- Job: a sliding collar round a robot's spinning lidar head. It carries the guard cap above, and reports when the cap hits low furniture.
- Datum: the head's axis and the fixed deck, z = 0; y points rearward.
- Head: 64 mm across. Its light leaves from z = 4.9 upward and must stay free.
- Travel: 2 mm rearward. The deck has three slots, 4.6 mm wide and 2 mm longer than that, starting at (±35, −15) and (0, 41). From z = −1.6 down they widen to 6.5 mm for washers.
- Cap: three posts at those places, ending at z = 3.8, about 4.4 × 7.4 mm, drawn out by 3 mm in y toward the head's axis, with holes for ST2.2 screws.
- Return springs: two, 4 mm thick, lying along y at x = ±14, z = 0, with front ends at y = 35.5; 1.1 N each. They lie in deck troughs 4.5 mm wide and 2.1 mm deep, which start at y = 33.6.
- Switch lever: x = −22, y = 40.8, z = −7.3 to −10.5, reached through a 5 × 5.6 mm deck slot.
- Room: an opening of 98 × 108 mm, 1 mm rearward of the axis.
- Load: 46 N of push. 100,000 a year.

The collar has to slide, locate the cap, push two springs and trip a switch. One PC-ABS moulding does all four, with every feature drawn along z in a two-plate mould.

The plate is 90 × 99 mm and 1.8 mm thick, with its top at z = 4.6, just under the light. Its opening is 67 mm wide and 2 mm longer in y, so the head keeps 1.5 mm of room at both ends of the travel.

Three 7 mm bosses stand on the deck. From each a 4.5 mm spigot enters its slot and ends at z = −1.8. Washers screwed against the spigots leave 0.2 mm of play, so tightening a screw can't clamp the slide. If one spigot took all 46 N, its bearing pressure would be 46 / (4.5 × 1.6) = 6.4 MPa.

The cap's posts sit in recesses 0.8 mm deep, which take the blow instead of the screws. Two small blocks meet the springs, and a 4 × 2.7 mm finger reaches down to the lever.

The part in OpenSCAD (millimetres):

```openscad
// Turret surround. It slides on the deck with the cap, when that meets low furniture.
//
// The head's axis is at x = 0, y = -97.5 here, and the deck under the bosses at z = 75.4 (Z_WELL).

$fn = 192;
eps = 0.01;

WALL = 3;
THIN = 1.8;
DRAFT = 1;
RIB_DRAFT = 0.6;
SMALL_CLEAR = 2.4;
SMALL_BOSS = 4.6;
Z_TOP = 80;
Z_DECK = 76;
Z_CEILING = Z_DECK - WALL;
LIDAR_Y = -97.5;
SURROUND_W = 90;
SURROUND_L = 99;
SURROUND_R = 42;
CAP_POSTS = [[35, LIDAR_Y - 15], [-35, LIDAR_Y - 15], [0, LIDAR_Y + 41]];
CAP_BLADE = 3;
TURRET_TRAVEL = 2;
TURRET_SPIGOT = 4.5;
Z_WELL = Z_DECK - 0.6;
Z_SPIGOT = Z_CEILING + 0.6;
TURRET_SPRING_X = 14;
TURRET_SPRING_Y = [-62, -54];
TURRET_SPRING_D = 4;
TURRET_SWITCH = [-27.2, -48.9];
Z_TURRET_SWITCH = 69.4;
TURRET_FINGER_X = -22;
SWITCH_T = 5.8;
SWITCH_FREE = 7.8;
HEAD_R = 32;

TURRET_FINGER = [TURRET_FINGER_X, TURRET_SWITCH.y - SWITCH_FREE - 1.3];

under = Z_TOP - THIN;
near = TURRET_SPRING_Y[0];
rim = Z_DECK + 0.3;
rim_draft = 2;
rim_fillet = 0.8;

// A round, d across at z0, that narrows toward z1.
module cone(d, z0, z1, draft = 0) {
    end = d - 2 * abs(z1 - z0) * tan(draft);
    translate([0, 0, min(z0, z1)])
        cylinder(h = abs(z1 - z0), d1 = z0 < z1 ? d : end, d2 = z0 < z1 ? end : d);
}

// A rectangular rib that hangs from z0 and narrows down to z1.
module rib(at, w, h, z0, z1) {
    less = 2 * (z0 - z1) * tan(RIB_DRAFT);
    translate([at.x, at.y, z0])
        mirror([0, 0, 1])
            linear_extrude(height = z0 - z1, scale = [1 - less / w, 1 - less / h])
                square([w, h], center = true);
}

// A round-ended slot that runs along y.
module slot(long)
    hull()
        for (y = [0, long])
            translate([0, y, 0]) children();

// The surround's outline, drawn round its four corners.
module outline()
    hull()
        for (x = [-1, 1], y = [-1, 1])
            translate([x * (SURROUND_W / 2 - SURROUND_R), LIDAR_Y + y * (SURROUND_L / 2 - SURROUND_R), 0])
                children();

// A drafted corner with its top edge rounded.
module corner() {
    z = Z_TOP - rim_fillet;
    r = SURROUND_R - (z - rim) * tan(rim_draft) - rim_fillet / cos(rim_draft);
    rotate_extrude()
        polygon(concat(
            [[0, rim], [SURROUND_R, rim]],
            [for (i = [0:11])
                let (a = rim_draft + (90 - rim_draft) * i / 11)
                [r + rim_fillet * cos(a), z + rim_fillet * sin(a)]],
            [[0, Z_TOP]]
        ));
}

module surround()
    difference() {
        union() {
            difference() {
                outline() corner();
                outline() cone(2 * (SURROUND_R - 1.6), rim - eps, under, rim_draft);
            }
            for (at = CAP_POSTS)
                translate(at) {
                    cone(7 + 2 * (under + eps - Z_WELL) * tan(DRAFT), under + eps, Z_WELL, DRAFT);
                    cone(TURRET_SPIGOT, Z_WELL + eps, Z_SPIGOT);
                }
            for (side = [-1, 1])  // the springs bear here
                rib([side * TURRET_SPRING_X, near - 0.75], TURRET_SPRING_D, 1.5,
                    under + eps, Z_WELL - TURRET_SPRING_D / 2 + 0.15);
            rib(TURRET_FINGER, 4, 2.7, under + eps, Z_TURRET_SWITCH - SWITCH_T + 1);  // presses the switch
        }
        translate([0, LIDAR_Y, 0])
            slot(-TURRET_TRAVEL)
                cone(2 * HEAD_R + 3, Z_TOP + eps, under - 3, RIB_DRAFT);
        for (at = CAP_POSTS)
            translate(at) {
                // Blades that lie along the way of a blow.
                slot(sign(LIDAR_Y - at.y) * CAP_BLADE)
                    cone(SMALL_BOSS, Z_TOP + eps, Z_TOP - 0.8);
                cone(SMALL_CLEAR + 0.1, Z_SPIGOT - eps, Z_TOP, RIB_DRAFT);
            }
    }

surround();
```
